Each customer's neutral cable needs a terminal on a flat copper bar: two per box, 40,000 a year. The electrician puts the cable in from the front without threading it through.

Datum: midway between two M6 studs, 15 apart along y, on the bar's face; z forward. The cable runs parallel to y, beside the studs. It may be copper or aluminium, from 6 AWG to 350 kcmil, which is 17.3 across.

A sliding cap, shared with other terminals, closes the top. It is 29 long, with an 18.4 wide neck and tongues 22.8 across at its foot; the tongues' upper faces rise outward by 0.3 in 1, from 7.4 above the foot at the neck. An M14 screw through it presses on the cable at 23 N m, about 8.2 kN, and the cap must be held against that. The stud nuts take a socket up to 15 across.

A cable laid in from the front wants an open U, and a cap that slides in wants grooves of constant section. Both suit an extrusion, sawn to the cap's 29 mm. I choose 6061-T6, tinned, so that it can take copper or aluminium cable.

The seat is 19 mm wide with a round bottom. The grooves have hooked upper faces that match the cap's slope, so the screw's force pulls the walls together instead of spreading them. Each wall takes 4.1 kN. Beside the groove it is 5.3 mm thick: 27 MPa of tension plus 118 MPa of bending makes 145 MPa, against a yield of about 275.

The 6 mm tang has two 6.6 mm holes. Two studs stop the lug from turning: 23 N m over 15 mm is 1.5 kN on each. The cable's axis is 30 mm from the studs, which leaves 13 mm from a stud to the wall, room for the socket.

CAD program (build123d, mm):

```python
"""Neutral lug. Lay-in lug that two studs keep from turning."""

from build123d import *

M6_HOLE = 6.6
LUG_X = 30  # from the studs to the cable's axis
NEUTRAL_PITCH = 15
LUG_W = 29
TANG_T = 6
TANG_END = 11
CABLE_D = 19
LUG_WALL = 4.5
LUG_H = 36
LUG_CAP_Z = 23
HOOK_X = 11.7
CHEEK_X = 17
PLAY = 0.3


def mirrored(half):
    """A path that is symmetric about its first coordinate, from its right half."""
    return [(-u, v) for u, v in reversed(half)] + half


def hook_z(x):
    """Height of the sloping faces by which the cap draws the lug's walls together."""
    return 30.5 + 0.3 * (x - CABLE_D / 2)


def lay_in_section(drop=0, extra=()):
    """Extruded U with hooked grooves for the cap. The sketch's y is the lug's z. Its underside is y = 0, a drop below its tang, whose studs are at x = 0."""
    inside, outside = CABLE_D / 2, CABLE_D / 2 + LUG_WALL
    with BuildSketch() as section:
        with Locations((-TANG_END, drop)):
            Rectangle(TANG_END + LUG_X, TANG_T, align=Align.MIN)
        if extra:
            Polygon(*extra, align=None)
        with Locations((LUG_X, outside)):
            Circle(outside)
        with Locations((LUG_X, 0)):
            Polygon(*mirrored([(outside, outside), (CHEEK_X, 21), (CHEEK_X, 32), (outside + 1, LUG_H)]), align=None)
            groove = [(inside, LUG_CAP_Z - PLAY), (HOOK_X, LUG_CAP_Z - PLAY), (HOOK_X, hook_z(HOOK_X)), (inside, hook_z(inside))]
            Polygon(*mirrored([(inside, outside), *groove, (inside, LUG_H)]), align=None, mode=Mode.SUBTRACT)
        with Locations((LUG_X, outside)):
            Circle(inside, mode=Mode.SUBTRACT)
    return section.sketch


with BuildPart() as lug:
    with BuildSketch(Plane.XZ):
        add(lay_in_section())
    extrude(amount=LUG_W / 2, both=True)
    with GridLocations(0, NEUTRAL_PITCH, 1, 2):
        Hole(M6_HOLE / 2)

result = lug.part
```
